Design the top of a log grapple's frame. It bolts under a crane's rotator and hands the hanging weight, 5,250 kg with the grapple itself, to four upright side plates.

Measure from the centre of the flange's top face. The rotator uses M16 bolts, six on a 173 mm circle or four on a 140 mm square, and hoses pass through an 80 mm hole. An 8 mm doubler, 260 × 196, lies beneath. The two inner side plates are 15 thick, with inner faces 131 either side of the middle and tops 57 below the flange face, 346 long. The two outer plates are 10 thick, with inner faces at 195 and tops 113 below, 388 long. Hydraulic ports moving underneath rise to 65 below the flange face. It works outdoors, in mud and frost. We need 300 a year.

The weight has to spread from bolts near the middle to plates at two widths and two heights. One sloping leg a side can meet both, so the hood is a channel bent from a single S355 plate: a flat of 346 × 210 and two legs at 54°. Each leg passes over the inner plate's top and ends on the outer plate. Its ends curve outward from 346 to 388 to match the longer outer seam.

The plate is 12 thick. If the inner plates took everything, each side would carry 25.8 kN at 76 mm from the bolts. Through the bolt holes that is 1.96 kN m / 6,800 mm³, about 290 MPa of the 355, before the doubler helps.

Laser cutting gives the outline and the curved ends, and two bends with a 16 mm inner radius finish the form. Ten 17 mm holes serve both bolt patterns. They are drilled after welding, through hood and doubler together.

The part in OpenSCAD (millimetres):

```openscad
// Hood. A channel with sloping legs, which flare toward the side plates. The flange face is at z = 0.

$fn = 96;
eps = 0.1;

function polar(r, angle) = [r * cos(angle), r * sin(angle)];

OUTER_PLATE_Y = 195;
TOP_Z = 520;
HOOD_T = 12;
HOOD_BEND_R = 16;
HOOD_ANGLE = 54;
HOOD_L = 346;
HOOD_FLAT = 210;
SCALLOP_R = 90;
SEAM_X = 194;
SEAM_Z = 407;
SCALLOP_L = sqrt(pow(SCALLOP_R, 2) - pow(SCALLOP_R - SEAM_X + HOOD_L / 2, 2));
BEND_Z = TOP_Z - HOOD_T - HOOD_BEND_R;
HOOD_LEG = (OUTER_PLATE_Y - HOOD_FLAT / 2) * cos(HOOD_ANGLE) + (BEND_Z - SEAM_Z) * sin(HOOD_ANGLE);
FLANGE_PCD = 173;
FLANGE_SQUARE = 140;
FLANGE_HOLE = 17;
CENTRE_HOLE = 80;
FLANGE_HOLES = concat(
    [for (k = [0:5]) polar(FLANGE_PCD / 2, 60 * k)],
    [for (i = [-1, 1], j = [-1, 1]) [i * FLANGE_SQUARE / 2, j * FLANGE_SQUARE / 2]]
);

centre_z = BEND_Z - TOP_Z;
bend_centre = [HOOD_FLAT / 2, centre_z];
bend_steps = 24;

// Half of the channel's section, from the middle of the flat to the end of the leg
module half_section() {
    outer = [for (i = [0:bend_steps])
        bend_centre + polar(HOOD_BEND_R + HOOD_T, 90 - HOOD_ANGLE * i / bend_steps)];
    inner = [for (i = [bend_steps:-1:0])
        bend_centre + polar(HOOD_BEND_R, 90 - HOOD_ANGLE * i / bend_steps)];
    leg = polar(HOOD_LEG, -HOOD_ANGLE);
    polygon(concat(
        [[-eps, 0]], outer,
        [outer[bend_steps] + leg, inner[0] + leg],
        inner, [[-eps, -HOOD_T]]
    ));
}

// Trims one end to HOOD_L / 2 and leaves the flare at the foot of the leg
module scallop() {
    translate([0, HOOD_FLAT / 2, centre_z])
        rotate([-HOOD_ANGLE, 0, 0])
            translate([0, 0, -HOOD_FLAT])
                linear_extrude(HOOD_FLAT + HOOD_BEND_R + HOOD_T + 1)
                    hull()
                        for (y = [-HOOD_FLAT, HOOD_LEG - SCALLOP_L])
                            translate([HOOD_L / 2 + SCALLOP_R, y])
                                circle(SCALLOP_R, $fn = 360);
}

module half_hood() {
    difference() {
        rotate([90, 0, 90])
            linear_extrude(2 * SEAM_X, center = true)
                half_section();
        scallop();
        mirror([1, 0, 0]) scallop();
    }
}

module hole(d) {
    translate([0, 0, -HOOD_T - 1])
        cylinder(d = d, h = HOOD_T + 2);
}

difference() {
    union() {
        half_hood();
        mirror([0, 1, 0]) half_hood();
    }
    hole(CENTRE_HOLE);
    for (p = FLANGE_HOLES)
        translate(p) hole(FLANGE_HOLE);
}
```
